Rear half of a three-pole breaker case, 600 V, 20 A, 14 kA. It insulates the poles from each other and from an earthed steel panel behind. Coordinates: x across, y toward the line end, z from the rear face; poles at x 0 and ±38.1.
- Panel: M4 screws at (±19.05, ±65.15).
- Cover: joint at z 62, lapping 5 mm inside; tongues that fill the crossbar's slots down to z 21.2; 2.9 mm screws at (±51.5, ±67).
- Each pole: straps on z 10, live 2.9 mm screws at y 50 and, 6.7 either side, y -36; lug seats z 40, y ±70, with a 9 mm washer and screw head reaching 4.1 mm below; arc chute with 1 mm sides, centres 21 apart, y 27 to 51. Arc gas leaves at the line end.
- Crossbar: 10 mm journals at y -10, z 16; its heels stop at z 5.5.
- Trip bar: 5 mm journals at y -33, z 62; return spring, 4 mm, at (49.5, -24.5), foot z 50.5; the tab above it stops at z 58.85.
- Armatures stop at y -55.8, z 20.8.
- Mechanism frame: screws at (±4.6, 17), z 10; heels on z 16, y -21.
- Everything drops in from the front. 3,000 a year.

Nearly every live and moving part sits in this piece, so it has to insulate, stand arcs and hold positions together. BMC, a glass-filled thermoset, does not melt beside a hot conductor. It is compression moulded, with 1° of draft and no undercuts.

Two partitions, 3.5 mm thick at the joint and thicker below, make three rooms. Slots in them, open to the front, are the bearings: 10.3 mm for the crossbar and 5.3 mm for the trip bar, so both simply drop in. The cover's tongues then close the crossbar's slots between the poles.

The floor is 10 mm thick under the straps. Their screw holes are blind and 7.5 mm deep, which leaves 2.5 mm of moulding between a live screw and the steel panel. Under the crossbar the floor drops to 5.5 mm, where its heels land.

At the line end, gaps beside each lug seat let arc gas out. Grooves 2.5 mm deep in both end faces lengthen the surface path between terminals. The lug shelves are hollowed from behind, as solid blocks would cure slowly. Ledges on the room walls stop the armatures.

The part in FreeCAD (millimetres):

```python
"""Breaker base."""

import FreeCAD as App
import Part
from FreeCAD import Vector
from math import cos, radians, sin, sqrt, tan

DRAFT = 1


def turned(point, about, angle):
    """A point of a plane, swung about another."""
    u, v, a = point[0] - about[0], point[1] - about[1], radians(angle)
    return about[0] + u * cos(a) - v * sin(a), about[1] + u * sin(a) + v * cos(a)


CASE_W = 114
CASE_L = 159
SEAM = 62
PITCH = 38.1
POLES, PARTITIONS = (-PITCH, 0, PITCH), (-PITCH / 2, PITCH / 2)
MOUNTS = [(x, y) for x in PARTITIONS for y in (-65.15, 65.15)]  # 100 A frame fixing, 38.1 x 130.3
COVER_SCREWS = [(x, y) for x in (-51.5, 51.5) for y in (-67, 67)]
FLOOR = 5.5
PAD = 10
SHELF = 40
ROOM = 60
BAY = 21
MOUNT_SEAT = 30
ROOMS = [(-54, -20.8), (-17.3, 17.3), (20.8, 54)]
WELL = (-29, 14)
ROOM_R = 5
FLOOR_R, WALL_R, SLOT_R = 2.5, 2, 1.2  # inside corners of the case
LUG_Y = 70
LINE_SCREW = 50
LOAD_SCREW = -36
LEG_W = 11
LEG_X = 6.7
CORE_W = 2 * LEG_X + LEG_W
CORE_Z = 18
ARMATURE_LEG = 11.5
CROSSBAR = (-10, 16)
TRIP_BAR = (-33, SEAM)
FRAME_X = 13.3
RELEASE = 8
BAR_T = 5.3
JOURNAL = 5
ARMATURE_STOP = turned((TRIP_BAR[0] - BAR_T - ARMATURE_LEG, CORE_Z), TRIP_BAR, -RELEASE)
TRIP_SPRING = (49.5, TRIP_BAR[0] + 8.5, 50.5)
FRAME_SCREWS = [(-4.6, 17), (4.6, 17)]
FRAME_HEEL = -21
CHUTE_Y = 39
CHUTE_W = 20


def outline(points, z, inset=0):
    """A wire at z round square corners of (x, y, radius), counterclockwise, moved inward by inset."""
    corners = []
    for i, (x, y, r) in enumerate(points):
        before, after = points[i - 1], points[(i + 1) % len(points)]
        a = Vector(x - before[0], y - before[1], 0).normalize()
        b = Vector(after[0] - x, after[1] - y, 0).normalize()
        turn = a.cross(b).z  # 1 at an outside corner, -1 at an inside one
        corner = Vector(x, y, z) + (b - a) * (inset * turn)
        r = r - inset * turn if r else 0
        corners.append((corner - a * r, corner + (b - a) * (r * (1 - sqrt(0.5))), corner + b * r, r))
    edges = []
    for i, (start, middle, finish, r) in enumerate(corners):
        edges.append(Part.LineSegment(corners[i - 1][2], start).toShape())
        if r:
            edges.append(Part.Arc(start, middle, finish).toShape())
    return Part.Wire(edges)


def drafted(points, z0, z1, draft=DRAFT):
    """The outline at z0, narrowing toward z1."""
    inset = abs(z1 - z0) * tan(radians(draft))
    return Part.makeLoft([outline(points, z0), outline(points, z1, inset)], True, True)


def oblong(x0, x1, y0, y1, r):
    return [(x1, y1, r), (x0, y1, r), (x0, y0, r), (x1, y0, r)]


def block(x0, x1, y0, y1, z0, z1, r=0, draft=DRAFT):
    return drafted(oblong(min(x0, x1), max(x0, x1), min(y0, y1), max(y0, y1), r), z0, z1, draft)


def pocket(points, z0, z1, root):
    """A drafted hollow with corners of (x, y, radius), rounded into its floor at z1."""
    core = drafted(points, z0, z1)
    return core.makeFillet(root, [e for e in core.Edges if abs(e.CenterOfMass.z - z1) < 0.001])


def boss(points, d, z0, z1, draft=DRAFT):
    h = abs(z1 - z0)
    r = d / 2 - h * tan(radians(draft))
    return [Part.makeCone(d / 2, r, h, Vector(x, y, z0), Vector(0, 0, z1 - z0)) for x, y in points]


def rod(points, d, lo, hi):
    return [Part.makeCylinder(d / 2, hi - lo, Vector(x, y, lo)) for x, y in points]


def prism(points, direction):
    return Part.Face(Part.makePolygon([*points, points[0]])).extrude(direction)


def ledge(x0, x1, y0, y1, top):
    """A step against a wall of the base, sized at its top."""
    return block(x0, x1, y0, y1, top, FLOOR, r=0.8, draft=-DRAFT)


w, end, (u, v, seat) = CASE_W / 2 + 0.8, CASE_L / 2 + 1, TRIP_SPRING

# creepage grooves
flare = SEAM * tan(radians(DRAFT))
root = 2.5 - end
groove = prism([Vector(-0.8, root, 0), Vector(0.8, root, 0),
                Vector(0.8 + flare, root, SEAM), Vector(-0.8 - flare, root, SEAM)], Vector(0, -5, 0))
back = prism([Vector(-0.8, root, 0), Vector(-0.8, root + flare, SEAM), Vector(-0.8, root, SEAM)], Vector(1.6, 0, 0))
corner = Part.makeCone(0, flare, SEAM, Vector(0.8, root, 0), Vector(0, 0, 1), 90)
groove = groove.multiFuse([back, corner, corner.mirror(Vector(0, 0, 0), Vector(1, 0, 0))]).removeSplitter()
grooves = [groove.translated(Vector(x, 0, 0)) for x in (-53, -22.5, -15.5, 15.5, 22.5, 53)]
grooves += [g.rotated(Vector(0, 0, 0), Vector(0, 0, 1), 180) for g in grooves]
part = block(-w, w, -end, end, 0, SEAM).cut(grooves).removeSplitter()

for (x0, x1), x in zip(ROOMS, POLES):  # all inside
    room, well = oblong(x0, x1, -ROOM, ROOM, ROOM_R), oblong(x0, x1, *WELL, ROOM_R)
    if x0 < u < x1:  # both go round the trip spring's pillar
        pillar = [(x1, v - 4, 3.6), (u - 4, v - 4, 1), (u - 4, v + 4, 1), (x1, v + 4, 3.6)]
        room, well = room + pillar, [*well[:3], (u - 4, WELL[0], 3.6), *pillar[2:]]
    for hollow in (
        pocket(room, SEAM, PAD, FLOOR_R),
        pocket(well, SEAM, FLOOR, FLOOR_R),
        pocket(oblong(x - BAY / 2, x + BAY / 2, -end - 5, 8 - ROOM, 3), SEAM, SHELF, WALL_R),
        pocket(oblong(x - BAY / 2, x + BAY / 2, ROOM - 8, end + 5, 3), SEAM, SHELF - 14, SLOT_R),
    ):
        part = part.cut(hollow).removeSplitter()
    # the arc vents on both sides of this seat
    part = part.fuse(block(x - 7, x + 7, ROOM + 1, LUG_Y + 7, SHELF - 14, SHELF, r=1)).removeSplitter()
    foot = []
    for e in part.Edges:
        c = e.CenterOfMass
        if abs(c.z - (SHELF - 14)) < 0.001 and abs(c.x - x) < 7.5 and ROOM + 0.5 < c.y < LUG_Y + 7.5:
            foot.append(e)
    part = part.makeFillet(SLOT_R, foot)
    cuts = [
        pocket(oblong(x - 10, x + 10, ROOM + 4, end - 5, 3), 0, SHELF - 19, WALL_R),
        pocket(oblong(x - 10, x + 10, 5 - end, -ROOM - 4, 3), 0, SHELF - 9, WALL_R),
    ]
    for side in (x - CHUTE_W / 2 - 0.5, x + CHUTE_W / 2 + 0.5):
        cuts.append(block(side - 0.75, side + 0.75, CHUTE_Y - 12.4, CHUTE_Y + 12.4, PAD, PAD - 4))
    cuts += boss([(x, LUG_Y), (x, -LUG_Y)], 9.4, SHELF, SHELF - 5)  # takes the cable's pull from the lug's washer
    cuts += rod([(x, LINE_SCREW), (x - LEG_X, LOAD_SCREW), (x + LEG_X, LOAD_SCREW)], 2.3, PAD - 7.5, PAD)
    part = part.cut(cuts).removeSplitter()
    for s, side in ((-1, x0), (1, x1)):  # stops that keep the armature off the bimetal
        stop = ledge(x + s * CORE_W / 2, side + s * 2, -ROOM - 2, ARMATURE_STOP[0], ARMATURE_STOP[1] + 2.5)
        part = part.fuse(stop).removeSplitter()

for s, x in zip((-1, 1), PARTITIONS):  # the frame's heels stand on these
    heel = ledge(s * (FRAME_X - 1.5), x, FRAME_HEEL - 1.5, CROSSBAR[0] - 5.5, CROSSBAR[1])
    part = part.fuse(heel).removeSplitter()
part = part.cut(rod(FRAME_SCREWS, 2.3, PAD - 7.5, PAD))  # blind, as the mechanism counts as live
part = part.cut(block(*ROOMS[2], v - 10, v + 10, SEAM, SEAM - 3.15)).removeSplitter()  # the pillar's top stops the trip bar
part = part.cut(boss([(u, v)], 4.8, SEAM - 3, seat))
part = part.cut(boss(MOUNTS, 9.8, SEAM, MOUNT_SEAT))
part = part.cut(boss(MOUNTS, 5.4, MOUNT_SEAT, 0, draft=0.6))
part = part.cut(rod(COVER_SCREWS, 2.3, SEAM - 13, SEAM))
for (y, z), d in ((CROSSBAR, 10.3), (TRIP_BAR, JOURNAL + 0.3)):  # open bearings in the partitions
    flare = (SEAM + 1 - z) * tan(radians(DRAFT))
    part = part.cut(Part.makeCylinder(d / 2, 2 * PITCH, Vector(-PITCH, y, z), Vector(1, 0, 0)))
    mouth = [(d / 2, z), (d / 2 + flare, SEAM + 1), (-d / 2 - flare, SEAM + 1), (-d / 2, z)]
    part = part.cut(prism([Vector(-PITCH, y + a, b) for a, b in mouth], Vector(2 * PITCH, 0, 0)))

result = part.removeSplitter()
Part.show(result)
```
